A three-stage lift mast needs the right-hand upright of its middle stage. It runs on rollers in the outer stage and guides the inner stage's rollers. 300 a year.

Closed position, mm; z from the floor, y from the mast's centreline to the right, x from the mast's centre plane:

- Room between the neighbouring stages: y 314 to 374.
- The inner stage's rollers are 119.5 in diameter and 32 wide, at y 320.5 to 352.5, and press fore and aft. Each holds a side roller, 40 in diameter and 20 wide, that runs on this rail's web at x 0; the lower one travels from z 205 to 2,605.
- Two roller stubs with 24.8 spigots, 12 long, are welded in from outside at x 0, z 135 and 620.
- A head plate, z 3,263 to 3,303, is welded on at the top. The stage rises 2,400. Keep 50 off the floor.
- A cross tie is screwed to the rear side by two M12 at y 337, z 78 and 112.
- The mast is lifted by a shackle near the top.
- Bending, with the load shifted to this side: 7.3 kNm fore and aft, or 15 kN at a roller.

A channel does both jobs: its back carries this stage's rollers outside, and its flanges guide the next stage's inside. I saw it from rolled S355 channel, 150 mm deep, 50 mm wide and 15 mm thick all round. The 120 mm between flanges leaves the rollers 0.5 mm, and the 50 mm width leaves 5 mm to each neighbour.

The section modulus is 120,300 mm³, so 7.3 kNm gives 61 MPa. The flange is the harder case. A roller presses 17.5 mm from the web with 15 kN. If that spreads over 60 mm of length, the flange root sees about 117 MPa.

The rail runs from z 60 to 3,305, just past the head plate. The 25 mm stub holes lie on the web's middle line, where bending hardly stresses them. But the inner stage's lower side roller crosses the one at z 620. Drilled through, that hole would stay open for 3 mm beyond the 12 mm spigot, and the roller would drop 1.5 mm into it at every pass. So I have it milled from the back with a flat bottom, 12.2 mm deep. The 2.8 mm of web that remain carry the roller across, and the spigot's end backs them from 0.2 mm behind. A third 25 mm hole at z 3,267 takes the shackle. The tie's M12 threads go straight through the 15 mm rear flange.

The part in OpenSCAD (millimetres):

```openscad
/*
Right middle rail.

x and z are the mast's, with the rear at -x. y = 0 is the rail's back, 369 from the mast's centreline, and y runs inward.
*/

$fn = 96;
eps = 0.01;

RAIL_D = 150;  // one channel serves legs and mast
RAIL_W = 50;
RAIL_T = 15;
LEG_Y = 455;
REACH_PLATE_T = 25;
STAGE_GAP = 5;
REACH_Y = LEG_Y - STAGE_GAP - REACH_PLATE_T;
MAST_SHIM_T = 1;  // the shim lies between the mast and the plate that carries it
OUTER_Y = REACH_Y - MAST_SHIM_T;
MIDDLE_Y = OUTER_Y - (RAIL_W + STAGE_GAP);
MIDDLE_Z = [60, 3305];
MIDDLE_ROLLERS = [135, 620];
FOOT_TIE_SCREWS = [[337, 78], [337, 112]];

// The mast and leg profile along z: its back on y = 0, its flanges toward +y.
module channel(z0, z1) {
    a = RAIL_D / 2;
    b = RAIL_D / 2 - RAIL_T;
    translate([0, 0, z0])
        linear_extrude(height = z1 - z0)
            polygon([
                [a, 0], [a, RAIL_W], [b, RAIL_W], [b, RAIL_T],
                [-b, RAIL_T], [-b, RAIL_W], [-a, RAIL_W], [-a, 0]
            ]);
}

// A bore into the rail's back, depth deep from y = 0.
module back_bore(z, d, depth) {
    translate([0, -eps, z])
        rotate([-90, 0, 0])
            cylinder(d = d, h = depth + eps);
}

difference() {
    channel(MIDDLE_Z[0], MIDDLE_Z[1]);

    back_bore(MIDDLE_ROLLERS[0], 25, RAIL_T + eps);
    back_bore(MIDDLE_ROLLERS[1], 25, 12.2);  // blind, as the inner stage's side roller crosses it

    for (p = FOOT_TIE_SCREWS)
        translate([-RAIL_D / 2 - eps, MIDDLE_Y - p[0], p[1]])
            rotate([0, 90, 0])
                cylinder(d = 12, h = RAIL_T + 2 * eps);

    back_bore(3267, 25, RAIL_T + eps);  // lifting hole
}
```
